A drone's 1.1 kg battery is strapped down on a flat aluminium deck, and this pad carries its rear half, stops it sliding and keeps it off the metal. From a point on the deck's centreline 84 mm behind its front edge, with y to the rear, washers 10.5 mm across and 2.6 mm high stand at x = ±29, y = 55, and must not touch the battery. Cooling windows lie on the centreline from y = 4 to 17, up to 24 mm wide, and from y = 30 to 59, narrowing from 18 to 6 mm; their middles should stay open. A screw head at x = 0, y = 66 is flush. A second pad supports the battery forward of y = -19. The pad sees sun, dust and warm battery cells, and 5,000 are wanted a year.

Grip and weathering call for rubber, and EPDM stands sun and warmth. The height follows from the washers: at 4 mm the battery clears their 2.6 mm by 1.4 before the rubber settles, and sheet 0.4 mm thin still clears them by 1 mm. A 3 mm pad would be too low: its sheet can run 0.3 mm thin, which leaves 0.1 mm under a soft battery that overhangs the pad by 9 mm before it reaches each washer. Because of that overhang, the straps should not be hauled down hard. The second pad's designer is asked for 4 mm too, so that the battery lies level.

A flat shape from sheet needs only a steel-rule die, which costs little at this volume. The pad is one piece, so it is stuck down in one go. Two legs run forward either side of the centreline and join behind the rear window, round the flush screw. That screw ties the deck to the rear arms' hinge plate below, and a pad without a hole would bury it, so it could not be tightened or undone from above without tearing the pad away. An 8 mm hole at x = 0, y = 66, cut by the same die, clears its 6.7 mm head and leaves 4 mm of rubber in front and 3 mm behind.

It is 46 mm across at its widest and narrows to the rear, which keeps it well inside the washers. The gap between the legs is 14 mm wide at the front window and tapers along the rear one, so air still passes through the middle of both. Two small side notches widen the gap at y = 9 to 17.

The model, in FreeCAD:

```python
"""Rear pad."""

import math

import FreeCAD as App
import Part
from FreeCAD import Vector

PAD_T = 4
SCREW_Y, SCREW_HOLE = 66, 8  # way to the deck's screw, whose head is 6.7 across


def profile(corners):
    """A face through corners (x, y, radius), rounded by their radius."""
    points = [Vector(x, y, 0) for x, y, _ in corners]
    arcs = []
    for i, corner in enumerate(points):
        radius = corners[i][2]
        back = (points[i - 1] - corner).normalize()
        ahead = (points[(i + 1) % len(points)] - corner).normalize()
        half = back.getAngle(ahead) / 2
        reach = radius / math.tan(half)
        inward = (back + ahead).normalize()
        middle = corner + inward * (radius / math.sin(half) - radius)
        arcs.append((corner + back * reach, middle, corner + ahead * reach))

    edges = []
    for i, (start, middle, end) in enumerate(arcs):
        edges.append(Part.LineSegment(arcs[i - 1][2], start).toShape())
        edges.append(Part.Arc(start, middle, end).toShape())
    return Part.Face(Part.Wire(edges))


edge = [(0, 73, 2), (7, 76, 1), (23, 33, 4), (23, 18, 4), (15, -9, 2), (7, -7, 1), (7, 9, 1), (13, 13, 1), (13, 17, 1), (7, 15, 1), (7, 24, 2), (2, 58, 1)]
pad = profile([*edge, *[(-x, y, r) for x, y, r in edge[:0:-1]]]).extrude(Vector(0, 0, PAD_T))
pad = pad.cut(Part.makeCylinder(SCREW_HOLE / 2, PAD_T, Vector(0, SCREW_Y, 0)))

result = pad
Part.show(result)
```
